At the end of a robot joint's motor shaft, this part holds down a brake spring and carries the disc from which the motor's angle is read. Taking z = 0 at the end of the collar it is pressed against, the shaft is 29.05 mm across and ends at z 4.94; the spring, 41.6 mm outside, pushes with 335 to 498 N at z 0 and needs centring, and under it lies a 45 mm shim whose top can rise to z −2.44. The disc has a 35 mm bore and must sit at z 1.34; the part must also come off again when the brake is serviced, and 9,000 are needed a year.

The spring pushes this hub off the shaft all its life, yet a fitter must be able to remove it. A press fit answers the first: the 29 mm H6 bore on a 29.05 mm seat is calculated to hold 900 N at its loosest, against 498 N. For the second, a groove 1.3 mm wide and 0.66 mm deep near the end gives a puller its grip.

The web under the disc is 1.34 mm thick, set by the spring's face on one side and the disc's seat on the other. From its edge a skirt 0.8 mm thick reaches down round the spring with 0.2 mm to spare on the radius. It ends at z −2.14, so it stays 0.3 mm clear of the thickest shim.

A 34.9 mm boss centres the disc, which is bonded on. All of this is round, so the hub is turned from C45 bar, and disc seat and bore run true to each other.

The part in build123d (millimetres):

```python
"""Large encoder hub. Its foot, the brief's z = 0, lies at hub_z, 23.56 above the origin used here."""

import math
from types import SimpleNamespace as Sizes
from build123d import *

UPPER_OFFSET = 135.85
BOND = 0.04
GEAR_FLOAT = 0.06  # on the radius: the gear centres itself on the wave generator, which the bearings' seats may put 0.047 off the housing's axis
PILLAR = 13.5
LONG_POST = 30
LARGE_POST = 25
PLATE = 3.04
SPACER = 0.4
BOARD = 1.6
WHEEL, FRICTION_WASHER, BRAKE_SHIM, SHIM_RANGE = 1.8, 0.46, 0.3, (0.1, 0.6)  # the shims make up for a friction of 0.12 to 0.08
PULLER_GROOVE = (1.3, 0.7, 1.2)  # in the encoder hub: width, depth from the disc's bore radius, land above it
READ_HEAD = (9, 15, 3.5)
READ_GAP = 1
DISC = 0.6
SHIELD_LIP = 1
SEAL_STOP = 1
MAGNET_HEIGHT = 6
WIRE_BUSH = Sizes(skirt=3.3, crown=1.7, mouth=1.5, play=0.02)  # on the axle, above it, radius of its mouth
LARGE_FACE = Sizes(r=57.5, circle=51, screws=10, thread=4, length=12, tapped=9, pilot=45, spigot=4, rim=3.5, lip=1.5, gap=5.5, hub=45, keyhole=8.7, twist=9, slide=55.1, stretch=0.6, align=180)


def module(**sizes):
    """A joint module. Its origin is where its axis meets the side port's; +Z is the cap, +X the port. Round sizes are radii unless named _d."""
    s = Sizes(**sizes)
    s.rim_top = -s.out + s.face.rim
    s.end = s.rim_top + s.face.gap
    s.grease_z = s.rim_top + 1.7
    s.gear_seat = s.gear + GEAR_FLOAT
    s.shoulder = s.spline_face + s.gear_length
    s.seal_floor = s.shoulder + s.seal_width
    s.front_bearing = s.seal_floor + SEAL_STOP
    s.floor = s.front_bearing + s.bearing_width
    s.pocket_floor = s.floor + 1.5
    s.stack_z = s.floor + s.stack_rise
    s.boss_top = min(s.floor, s.stack_z)  # the front bearing's boss stays under the head that bores the stator's seat
    s.rotor_seat = s.stack_z + s.rotor_recess
    s.rotor_seat_top = s.stack_z + s.stack - s.rotor_recess
    s.winding_top = s.stack_z + s.stack + s.end_turns
    s.winding_floor = s.floor - s.trough - s.winding_groove
    s.winding_roof = s.winding_top + 1
    s.shield_foot = s.winding_roof - s.winding_groove
    s.deck = s.shield_foot + s.shield_spigot
    s.shield_top = s.deck + s.shield
    s.preload_z = s.shield_top - SHIELD_LIP - s.preload_spring.height
    s.rear_bearing = s.preload_z - s.bearing_width
    s.brake_seat = s.shield_top + 1.3
    s.wheel_z = s.brake_seat + FRICTION_WASHER
    s.shim_z = s.wheel_z + WHEEL + FRICTION_WASHER
    s.brake_spring_z = s.shim_z + BRAKE_SHIM
    s.hub_z = s.brake_spring_z + s.brake_spring.height
    s.plate_z = s.shield_top + PILLAR
    s.disc_z = s.plate_z - READ_HEAD[2] - READ_GAP - DISC
    s.shaft_top = s.plate_z - 1.5
    s.board_z = s.plate_z + PLATE + SPACER
    s.board_top = s.board_z + BOARD
    s.axle_foot = -s.out - s.face.spigot + 1
    s.magnet_z = s.board_z - 0.2
    s.axle_step = s.magnet_z - 0.4
    s.axle_top = s.magnet_z + MAGNET_HEIGHT + WIRE_BUSH.skirt
    return s


_large = dict(
    name="Large", face=LARGE_FACE, port=LARGE_FACE, r=58, out=70, side=UPPER_OFFSET - 70, seam=47,
    cap_top=68, crown=44, crown_slope=3, post_circle=48, posts=((0, LONG_POST), (120, LARGE_POST), (240, LARGE_POST)),  # posts: angle, length
    dome=((0, 0), (0.09, 0.3), (0.21, 0.6), (0.38, 0.83), (0.65, 0.96), (1, 1)),  # from the cap's lip to its crown: share of the way in, share of the way up
    # size 25 hat-type strain wave gear
    gear_size=25, gear=55, gear_length=34, spline_face=-62, spline=42.5, spline_width=12, teeth=31.5, brim=3, outer_ring=19, cam_bore=14.5,
    gear_circle=51, gear_screws=12, gear_screw=30, output_circle=38.5, output_screws=16, output_screw=25, output_seat=-68, grease_circle=24,
    # motor, shaft and axle
    stator=42.5, stator_bore=31.5, rotor_bore=18, stack=23, stack_rise=-1, trough=5, end_turns=5.5, sleeve=46.5, lead_circle=37, lead_hole_d=8,
    winding_groove=2.5, rotor_recess=5,  # depths: the end windings reach into housing and end shield, and the rotor's hub clears the bearings
    shaft=15, shaft_bore=12, shaft_shoulder=16.6, shaft_collar=20, bearing=21, bearing_width=7, seal_section=3.5, seal_width=4,
    shield_spigot=3, shield=3.5, axle_d=22, axle_bore=9.46, magnet=13.5, magnet_bore=10.5,
    # press fits, on the radius; at their loosest the wave generator holds 30 N m and the encoder hub 900 N
    cam_press=0.018, hub_press=0.025, axle_press=0.018, shield_press=0.017,
    # wave springs: on the bearings against the gear's 120 N of thrust, and on an oiled brake (friction 0.1) of 1.5 N m, 151 N m at the joint
    waves=4, wave_wall=3.4, slip_torque=1.5,
    preload_spring=Sizes(turns=2, strip=0.46, free=3.51, height=2.44, newtons=232), brake_spring=Sizes(turns=3, strip=0.46, free=3.97, height=2.74, newtons=400),
    # brake, encoder and board
    collar=16, friction=21, shim=22.5, arms=4, arm_width=8, pin_circle=32, disc=26, head_circle=28.5, board=52, notch=(22, 43, 14),  # notch: angle, root, width
    sockets=dict(J1=(7, -22), J2=(21, 17), J3=(-23, -30), J4=(-14, 32), J5=(30, -27), J6=(36, -18), J7=(32, 16), J8=(-6, -22)),
    windows=dict(J1=(0, 0, 11, 6), J2=(0, 0, 11, 6), J3=(0, 0, 16, 6), J8=(-0.5, 0, 5, 7)),  # windows: x and y from the socket, length, width
    rated=108, peak=150)
LARGE = module(**_large)


def chamfered(corners):
    """The points of an outline whose corners are (r, z) or (r, z, chamfer)."""
    points = []
    for before, here, after in zip([corners[-1], *corners], corners, [*corners[1:], corners[0]]):
        if len(here) == 2:
            points.append(here)
            continue
        for other in (before, after):
            part = here[2] / math.dist(here[:2], other[:2])
            points.append((here[0] + (other[0] - here[0]) * part, here[1] + (other[1] - here[1]) * part))
    return points


def half_section(corners):
    with BuildSketch(Plane.XZ) as sketch:
        with BuildLine():
            Polyline(*chamfered(corners), close=True)
        make_face()
    return sketch.sketch


def puller_groove(s):
    """Its floor's radius, and the heights of its flanks."""
    width, depth, land = PULLER_GROOVE
    return s.collar + 1.5 - depth, s.shaft_top - land - width, s.shaft_top - land


def encoder_hub_section(s):
    """Its skirt centres the brake's wave spring and clears the thickest shim."""
    skirt, rim, boss = s.shim_z + SHIM_RANGE[1] + 0.3, s.bearing + 0.8, s.collar + 1.5 - BOND
    floor, low, high = puller_groove(s)
    return [(s.cam_bore, s.hub_z, 0.3), (s.bearing, s.hub_z), (s.bearing, skirt), (rim, skirt), (rim, s.disc_z), (boss, s.disc_z),
            (boss, low), (floor, low), (floor, high), (boss, high), (boss, s.shaft_top, 0.3), (s.cam_bore, s.shaft_top)]


s = LARGE
corners = encoder_hub_section(s)

with BuildPart() as piece:
    revolve(half_section(corners), Axis.Z)

result = piece.part
```
